Rain that enters round the lock of an outdoor cabinet handle must be kept out of the cabinet and run back through the door. The door, 2 to 6 mm thick, has a 40.5 mm square opening; from its centre, the housing in front has threaded M5 posts, 10 mm across, at (15, -15) and (-15, 15), ending 1.8 mm behind the door's outside face. A 22 mm lock cylinder, its axis 2.5 above centre, reaches 16.1 mm behind that face with a rib down to 15 below centre, and dips to about 18 below as it swings out; its bit, 15 mm in radius, turns only a quarter, from straight up to the side of the (15, -15) post. On the rib's other side, a lug of the handle's lever, 5.4 to 10.4 mm from the middle, holds the cylinder; it reaches 12.6 mm behind the face and 17.5 below centre, and dips to about 19 below as it swings out. ISO 10642 screws with 5.5 x 1.5 O-rings and a 2 mm foam seal, to be squeezed by a third, are available; 20,000 a year.

What is asked for is a watertight box with a flat flange. I cast it in zinc in a plain two-part die and powder coat it black.

The box is 46 x 48 mm outside with 2.2 mm walls, and 18 mm deep inside. On a 2 mm door that leaves almost 4 mm behind the cylinder, and more on thicker ones. Its floor is level with the lower edge of the door's opening, 20.25 mm below centre. Water therefore has no sill to stand behind, and the swinging cylinder clears it by about 2 mm, the lug beside it by just over 1 mm.

Two corners are filled by bosses for the screws. Each has a countersink and, under it, an 8.1 mm throat, where the screw's head squeezes the O-ring; otherwise water could follow the thread into the cabinet.

The flange is 52 x 52.5 mm. Its seat for the foam is 1.35 mm deep, so the 2 mm seal is squeezed by a third when the flange meets the door. A recess under the floor is cored out to keep the walls even.

The model, in FreeCAD:

```python
"""Rear cap.

Seen from outside, X runs to the right, Y up and Z out of the door. Z = 0 is the door's outside face;
the centre of its square opening is at X = 0, Y = CAP_Y.
"""

import math
import FreeCAD as App
import Part
from FreeCAD import Vector

DRAFT, CORE_DRAFT = 1, 2  # degrees, outside and inside
SHAFT_Y = 137.5
CAP_Y = SHAFT_Y - 105  # the door's openings for shaft and lock are 105 apart
GAP = 1.8  # the flange is drawn this far behind the door's outside face, level with the posts' ends; a door of 2 to 6 holds it further back
POST_D = 10
CAP_PITCH = 15  # these posts stand in two corners of the door's square cut-out
CAP_POSTS = [(s * CAP_PITCH, CAP_Y - s * CAP_PITCH) for s in (1, -1)]
CAP_CUTOUT = 2 * CAP_PITCH + POST_D + 0.5
CAP_W, CAP_L, CAP_R, CAP_BOX_Y, CAP_Z = 46, 48, 3.5, 31, -22
CAP_FLANGE_W, CAP_FLANGE_L, CAP_FLANGE_T, PAD_L, PAD_Z = 52, 52.5, 2.3, 36, -8
CAP_WALL = 2.2
CAP_SEAL_SEAT = 1.35
CAP_SEAL_W = 50
CAP_FLOOR_Y = CAP_Y - CAP_CUTOUT / 2  # level with the edge of the door's cut-out, so that water runs back out
CAP_ROOM = (CAP_W - 2 * CAP_WALL, CAP_BOX_Y + CAP_L / 2 - CAP_WALL - CAP_FLOOR_Y)
M5_CLEAR, M5_SINK = 5.5, 11.2  # clearance hole, and countersink for ISO 10642
THROAT_D, THROAT_Z = 8.1, CAP_Z + 3.65  # under each countersink: the screw's head squeezes an O-ring into this corner


def outline(corners, z):
    """A closed wire at height z around right-angled corners, each given as (x, y, radius)."""
    points = [Vector(x, y, z) for x, y, radius in corners]
    count = len(corners)
    bends = []
    for i, (x, y, radius) in enumerate(corners):
        p = points[i]
        u = (points[i - 1] - p).normalize() * radius
        v = (points[(i + 1) % count] - p).normalize() * radius
        bends.append((p + u, p + (u + v) * (1 - math.sqrt(0.5)), p + v))
    edges = []
    for i, (start, middle, end) in enumerate(bends):
        if corners[i][2] > 0:
            edges.append(Part.Arc(start, middle, end).toShape())
        edges.append(Part.makeLine(end, bends[(i + 1) % count][0]))
    return Part.Wire(edges)


def rounded(width, length, y, z, low_r, high_r, inset=0):
    """A rectangle centred on (0, y), moved inward by inset; low_r and high_r round its corners at low and high Y."""
    dx, dy = width / 2 - inset, length / 2 - inset
    r0, r1 = max(low_r - inset, 0), max(high_r - inset, 0)
    return outline([(-dx, y - dy, r0), (dx, y - dy, r0), (dx, y + dy, r1), (-dx, y + dy, r1)], z)


def block(width, length, y, z0, z1, low_r, high_r, draft):
    """A drafted block, width by length at z0, that narrows toward z1."""
    inset = abs(z1 - z0) * math.tan(math.radians(draft))
    return Part.makeLoft(
        [
            rounded(width, length, y, z0, low_r, high_r),
            rounded(width, length, y, z1, low_r, high_r, inset),
        ],
        True,
        True,
    )


def round_bottom(shape, z, radius):
    """Fillet the edges that lie at height z."""
    return shape.makeFillet(radius, [e for e in shape.Edges if abs(e.CenterOfMass.z - z) < 0.01])


def cone(d, z0, z1, x=0, y=0, draft=CORE_DRAFT):
    """A drafted boss or core pin, d across at z0, that widens toward z1."""
    height = abs(z1 - z0)
    return Part.makeCone(
        d / 2,
        d / 2 + height * math.tan(math.radians(draft)),
        height,
        Vector(x, y, z0),
        Vector(0, 0, math.copysign(1, z1 - z0)),
    )


def room_outline(inset, z):
    """The room for the lock, with its walls moved inward by inset."""
    x = CAP_ROOM[0] / 2 - inset
    y0, y1 = CAP_FLOOR_Y + inset, CAP_FLOOR_Y + CAP_ROOM[1] - inset
    b = CAP_PITCH - POST_D / 2 + 0.25 - inset  # a boss in each of two corners
    r, boss_r = 1.5 - inset, 4.5 + inset
    corners = [
        (b, y0, r),
        (b, CAP_Y - b, boss_r),
        (x, CAP_Y - b, r),
        (x, y1, r),
        (-b, y1, r),
        (-b, CAP_Y + b, boss_r),
        (-x, CAP_Y + b, r),
        (-x, y0, r),
    ]
    return outline(corners, z)


flange_z = -GAP - CAP_FLANGE_T
cap = block(CAP_FLANGE_W, CAP_FLANGE_L, CAP_BOX_Y, -GAP, flange_z, CAP_R, CAP_R, DRAFT)
box = block(CAP_W, CAP_L, CAP_BOX_Y, -GAP, CAP_Z, 2, CAP_R, 0.8)
box = round_bottom(box, CAP_Z, 0.8)
cap = cap.fuse(box).removeSplitter()
corner_edges = []
for edge in cap.Edges:
    c = edge.CenterOfMass
    if (
        abs(c.x) < CAP_W / 2 + 1
        and abs(c.y - CAP_BOX_Y) < CAP_L / 2 + 1
        and abs(c.z - flange_z) < 0.1
    ):
        corner_edges.append(edge)
cap = cap.makeFillet(0.6, corner_edges)

# a pad on each side
pads = block(CAP_FLANGE_W, PAD_L, CAP_BOX_Y, -GAP, PAD_Z, 0, 0, DRAFT)
cap = cap.fuse(pads).removeSplitter()
pad_edges = [
    e
    for e in cap.Edges
    if abs(e.CenterOfMass.x) > CAP_FLANGE_W / 2 - 1 and abs(e.CenterOfMass.z - PAD_Z) < 0.1
]
cap = cap.makeFillet(1.5, pad_edges)

# recess under the floor, room for the lock, seat of the seal and screw holes
recess = block(CAP_ROOM[0] - 1, 10, CAP_FLOOR_Y - CAP_WALL - 5, PAD_Z, CAP_Z - 1, 1, 1, -DRAFT)
cap = cap.cut(recess)

room_depth = -GAP - CAP_Z - CAP_WALL
room_z = -GAP - room_depth
room = Part.makeLoft(
    [
        room_outline(0, -GAP),
        room_outline(room_depth * math.tan(math.radians(1.5)), room_z),
    ],
    True,
    True,
)
room = round_bottom(room, room_z, 0.5)
cap = cap.cut(room)

seat_outline = rounded(CAP_SEAL_W + 0.2, CAP_SEAL_W + 0.2, CAP_BOX_Y, -GAP, CAP_R - 1, CAP_R - 1)
seat = Part.Face(seat_outline).extrude(Vector(0, 0, -CAP_SEAL_SEAT))
for x, y in CAP_POSTS:
    post = Part.makeCylinder(POST_D / 2 - 0.5, CAP_SEAL_SEAT, Vector(x, y, -GAP - CAP_SEAL_SEAT))
    seat = seat.cut(post)
cap = cap.cut(seat)

for x, y in CAP_POSTS:
    cap = cap.cut(cone(M5_CLEAR, THROAT_Z, -GAP, x, y, DRAFT))
    cap = cap.cut(cone(THROAT_D, THROAT_Z, CAP_Z, x, y))
    cap = cap.cut(cone(M5_CLEAR, CAP_Z + (M5_SINK - M5_CLEAR) / 2, CAP_Z, x, y, 45))

result = cap.removeSplitter()
Part.show(result)
```
